The lower end of an actuator shaft turns up to 100 degrees back and forth in a 25 mm aluminium bore, and this bearing keeps the two metals apart. It lives in a groove of the one-piece shaft: 22.5 mm floor diameter, 6 mm wide, between shoulders of 24.5 mm. The side load reaches 700 N. It is greased once, for half a million cycles at -20 to +80 °C, and 10,000 are needed each year.

A closed ring cannot get over the 24.5 mm shoulders, so this one has a 1.2 mm slit and springs into the groove. Acetal is elastic enough for that and slides well with one greasing. The slit is moulded in, so nothing is cut afterwards.

The outside is 24.8 mm, which leaves 0.2 mm of running play in the bore. It stands 0.15 mm proud of the shoulders all round, so the bush touches before the steel does. At 5.8 mm long it has 0.2 mm of end play in its groove. The pressure is 700 / (24.8 x 5.8) = 4.9 MPa.

CAD program (FreeCAD, mm):

```python
"""Lower bush."""

import FreeCAD as App
import Part
from FreeCAD import Vector

LOWER_BORE = 25
BUSH_L = 5.8
BUSH_SLIT = 1.2
BUSH_GROOVE_DEPTH = 1.25
RUNNING_PLAY = 0.2
LOWER_GROOVE_D = LOWER_BORE - 2 * BUSH_GROOVE_DEPTH
groove_d = LOWER_GROOVE_D
bore = LOWER_BORE
length = BUSH_L

part = Part.makeCylinder((bore - RUNNING_PLAY) / 2, length, Vector(0, 0, -length / 2))
hole = Part.makeCylinder(groove_d / 2, 2 * length, Vector(0, 0, length), Vector(0, 0, -1))
slit = Part.makeBox(bore, BUSH_SLIT, length, Vector(0, -BUSH_SLIT / 2, -length / 2))

result = part.cut(hole).cut(slit)
Part.show(result)
```
